- Carries the 5.1 kg battery (181 wide, 77 deep, 164 mm high) ahead of a floor scanner's head. Datum: the head's front face, mid-plane, floor.
- M4 threads in that face at ±60 mm, 28 and 63 mm up; driven from the front.
- A bar on the face, 13 mm thick, starts 123 mm up.
- Battery's back: 14.5 mm ahead of the face. A 25 x 1 mm strap, 96 mm up, draws it onto a foam pad, 96 x 60 mm, squeezed to 2.25 mm.
- Two 12 mm square bars, 184 mm long with tapped M4 ends, close the front: 99 mm ahead, 29 and 118 mm up.
- Tyres leave 195 mm of width. The underside may not be lower than 4 mm, and must ride over weld beads.
- Jolts of 3 g, wet floors. 40 a year.

Battery and screws compete for the same back wall: the pad needs support 12.25 mm ahead of the face, while the screws must pull on the face itself. One folded sheet does both. Slits free the middle of the back, which is joggled 9.25 mm forward as a backrest; the 34 mm tabs left at each side take the four screws.

Above the screws the backrest widens to 190 mm, with a 27 x 3 mm slot at each end for the strap. It stops at 114 mm, under the bar.

The tabs carry 50 N x 53 mm = 2.7 N m. Less the 5 mm holes they have 87 mm3, so 30 MPa, and 91 at 3 g, against 193 for 5052-H32 sheet of 3 mm.

The sides stand 184 mm apart inside and 190 outside, 2.5 mm from each tyre. Ahead of the battery the floor turns up at 30 degrees, so a bead lifts the nose instead of stopping it. Laser, press brake and paint need no tooling of its own.

CAD program (build123d, mm):

```python
"""Cradle. The origin is on the floor at mid-plane, 67 mm (HEAD_L / 2) behind the head's front face; x points back, z up."""

import math
from build123d import *

CLEAR = {3: 3.4, 4: 4.5, 5: 5.5, 6: 6.6}
LOOSE = {3: 4, 4: 5, 6: 7}  # across bends and welds
SIDES = (-1, 1)
HEAD_L = 134
GAP = 4
SHEET_T, SHEET_R = 3, 3
BATTERY_L = 77
BATTERY_X = -120
CRADLE_X, CRADLE_W, CRADLE_TOP, CRADLE_BAR, CRADLE_BAR_Z = (-172, -81), 190, 124, 12, (29, 118)
CRADLE_BAR_X = CRADLE_X[0] + CRADLE_BAR / 2
CRADLE_BACK_W, CRADLE_BACK_TOP = 170, 75
CRADLE_SCREWS = [(s * 60, z) for s in SIDES for z in (28, 63)]
NOSE_X, NOSE_ANGLE, NOSE_L = BATTERY_X - BATTERY_L / 2, 30, 13  # the floor turns up ahead of the battery, and rides over laps and weld beads
SIDE_CORNER_Z = (GAP + SHEET_T + SHEET_R + 0.5, 16)  # the sides' lower front corners are cut back with it
BATTERY_PAD_T = 3
BATTERY_PAD_SQUEEZE = 0.75
BACKREST_X = BATTERY_X + BATTERY_L / 2 + BATTERY_PAD_T - BATTERY_PAD_SQUEEZE
BACKREST_W, BACKREST_HEAD_Z, BACKREST_R, BACKREST_SLIT, BACKREST_ROOT = 96, (78, 114), 3, 3, 24  # its stem stands between the cradle's screws, its head above them
JOGGLE_Z, JOGGLE_ANGLE, JOGGLE_STEP = 34, 30, -HEAD_L / 2 - SHEET_T - BACKREST_X
JOGGLE_RISE = JOGGLE_STEP / math.tan(math.radians(JOGGLE_ANGLE))
BATTERY_STRAP_Z, BATTERY_STRAP_Y = sum(BACKREST_HEAD_Z) / 2, 90  # the slots keep the strap down at the back, the upper bar over its buckle at the front
STRAP_W = 24
STRAP_SLOT_W = 3
X, Y, Z = Vector(1, 0, 0), Vector(0, 1, 0), Vector(0, 0, 1)
UP = (Align.CENTER, Align.CENTER, Align.MIN)


def on(point, way):
    """A place at the point with its z along way."""
    return Location(Plane(point, z_dir=way))


def holes(points, way, d, depth):
    with Locations(*[on(p, way) for p in points]):
        Cylinder(d / 2, depth, align=UP, mode=Mode.SUBTRACT)


def trim(x, y, z, mode=Mode.SUBTRACT):
    """A block between the limits x, y and z."""
    with Locations((sum(x) / 2, sum(y) / 2, sum(z) / 2)):
        Box(abs(x[1] - x[0]), abs(y[1] - y[0]), abs(z[1] - z[0]), mode=mode)


def outline(corners):
    """A face through corners (x, y) or (x, y, radius)."""
    with BuildSketch() as sketch:
        with BuildLine():
            Polyline(*[c[:2] for c in corners], close=True)
        make_face()
        for x, y, radius in (c for c in corners if len(c) == 3):
            fillet(sketch.vertices().sort_by_distance((x, y, 0))[0], radius)
    return sketch.sketch


def folded(outer, t, r):
    """The section of a sheet whose outside runs anticlockwise through its bends."""
    runs = [(Vector(*b) - Vector(*a)).normalized() for a, b in zip(outer, outer[1:])]
    inward = [Z.cross(run) * t for run in runs]
    shifts = [inward[0], *((a + b) / (1 + a.dot(b) / t**2) for a, b in zip(inward, inward[1:])), inward[-1]]
    inner = [(x + s.X, y + s.Y) for (x, y), s in zip(outer, shifts)]
    return outline([outer[0], *((*p, r + t) for p in outer[1:-1]), outer[-1], inner[-1], *((*p, r) for p in inner[-2:0:-1]), inner[0]])


def backrest_section():
    back, rest, top = -HEAD_L / 2, BACKREST_X + SHEET_T, BACKREST_HEAD_Z[0]
    low, high, mitre = JOGGLE_Z, JOGGLE_Z + JOGGLE_RISE, SHEET_T * math.tan(math.radians(JOGGLE_ANGLE / 2))
    return outline([(back, BACKREST_ROOT), (back, low, SHEET_R + SHEET_T), (rest, high, SHEET_R), (rest, top),
                    (BACKREST_X, top), (BACKREST_X, high - mitre, SHEET_R + SHEET_T), (back - SHEET_T, low - mitre, SHEET_R), (back - SHEET_T, BACKREST_ROOT)])


def backrest_head():
    low, high = BACKREST_HEAD_Z
    half = [(BACKREST_W / 2, low - BACKREST_R), (BACKREST_W / 2, low, BACKREST_R / 2), (CRADLE_W / 2, low, BACKREST_R), (CRADLE_W / 2, high, BACKREST_R)]
    with BuildSketch() as face:
        add(outline(half + [(-y, *rest) for y, *rest in reversed(half)]))
        with Locations(*[(s * BATTERY_STRAP_Y, BATTERY_STRAP_Z) for s in SIDES]):
            SlotOverall(STRAP_W + STRAP_SLOT_W, STRAP_SLOT_W, rotation=90, mode=Mode.SUBTRACT)
    return face.sketch


with BuildPart() as cradle:
    sides = folded([(-CRADLE_W / 2, CRADLE_TOP), (-CRADLE_W / 2, GAP), (CRADLE_W / 2, GAP), (CRADLE_W / 2, CRADLE_TOP)], SHEET_T, SHEET_R)
    extrude(Plane.YZ.offset(CRADLE_X[0]) * sides, amount=CRADLE_X[1] - CRADLE_X[0], dir=X)
    corner = outline([(CRADLE_X[0], GAP), (NOSE_X, GAP), (NOSE_X, SIDE_CORNER_Z[0]), (CRADLE_X[0], SIDE_CORNER_Z[1])])
    extrude(Plane.XZ * corner, amount=CRADLE_W / 2, both=True, mode=Mode.SUBTRACT)
    angle = math.radians(NOSE_ANGLE)
    setback = (SHEET_R + SHEET_T) * math.tan(angle / 2)
    tip = (NOSE_X - setback - (setback + NOSE_L) * math.cos(angle), GAP + (setback + NOSE_L) * math.sin(angle))
    nose_and_back = folded([tip, (NOSE_X - setback, GAP), (-HEAD_L / 2, GAP), (-HEAD_L / 2, CRADLE_BACK_TOP)], SHEET_T, SHEET_R)
    extrude(Plane.XZ * nose_and_back, amount=CRADLE_BACK_W / 2, both=True)
    trim((BACKREST_X, -HEAD_L / 2), [s * (BACKREST_W / 2 + BACKREST_SLIT) for s in SIDES], (BACKREST_ROOT, CRADLE_BACK_TOP))
    holes([(-HEAD_L / 2, s * (BACKREST_W + BACKREST_SLIT) / 2, BACKREST_ROOT) for s in SIDES], -X, BACKREST_SLIT, SHEET_T)
    extrude(Plane.XZ * backrest_section(), amount=BACKREST_W / 2, both=True)
    extrude(Plane.YZ.offset(BACKREST_X) * backrest_head(), amount=SHEET_T, dir=X)
    holes([(CRADLE_BAR_X, -CRADLE_W / 2, z) for z in CRADLE_BAR_Z], Y, CLEAR[4], CRADLE_W)
    holes([(-HEAD_L / 2, y, z) for y, z in CRADLE_SCREWS], -X, LOOSE[4], SHEET_T)

result = cradle.part
```
